A gauge's measuring spindle must not turn as it slides, and a spring has to pull it back. One small piece standing out from its side does both jobs. Distances are from the spindle's axis. The spindle is hard steel, 3.97 mm across, with a 2.0 mm cross hole 3 mm deep and a 1.2 mm hole on through the far side for a drift. A fixed guide, with its faces at 9.5 and 10.3 mm, has a slot 2.1 mm wide along the spindle's travel. The spring's hook, of 0.2 mm wire, must stay at 7.5 mm and pulls along the spindle with 0.2 to 0.7 N. The piece goes in from the side with the spindle already in its case, and must come out for repair. Oil and dust, 8,000 a year.

At 0.7 N the bending stress is only about 5 MPa, so wear, rust and fitting settle this pin. It is turned from 303 stainless, 11.3 mm long.

The inner 2.8 mm is knurled to 2.03 mm and grips the 2.0 mm hole. A 3.5 mm flange seats against the spindle and sets the depth. The flange has a second use: the spring's groove, 1.4 mm across and 0.8 mm wide, is the weakest place, and pressing on the pin's end would load it. A hollow punch slips over the 2 mm outer length and pushes on the flange instead.

The groove is centred 7.5 mm from the spindle's axis, so the hook cannot wander. The plain 2.0 mm end has 0.1 mm of play in the slot and stands 0.2 mm beyond the guide, so the slot's full thickness bears on it.

The part in OpenSCAD (millimetres):

```openscad
// Guide pin. Knurled where it lies in the hard spindle, and drawn plain there

$fn = 96;

TIGHT = 0.03;
SPINDLE_D = 3.97;
PIN_HOLE = 2;
PIN_L = 2.8;
PIN_OUT = 3;
SPRING_X = 7.5;
// groove and flange
HOOK_D = 1.4;
HOOK_W = 0.8;
FLANGE_D = 3.5;
FLANGE_Z = 1.4;
PIN_D = PIN_HOLE + TIGHT;
CHAMFER = 0.3;

// The spring's hook lies in the groove at z = 0. A hollow punch presses on the flange, past the groove, until it seats.
module grooved_pin(outward, seat, inward) {
    rotate_extrude()
        polygon([
            [0, -outward],
            [PIN_HOLE / 2, -outward],
            [PIN_HOLE / 2, -HOOK_W / 2],
            [HOOK_D / 2, -HOOK_W / 2],
            [HOOK_D / 2, HOOK_W / 2],
            [PIN_HOLE / 2, HOOK_W / 2],
            [PIN_HOLE / 2, FLANGE_Z],
            [FLANGE_D / 2, FLANGE_Z],
            [FLANGE_D / 2, seat],
            [PIN_D / 2, seat],
            [PIN_D / 2, inward - CHAMFER],
            [PIN_D / 2 - CHAMFER, inward],
            [0, inward]
        ]);
}

seat = SPRING_X - SPINDLE_D / 2;

grooved_pin(PIN_OUT, seat, seat + PIN_L);
```
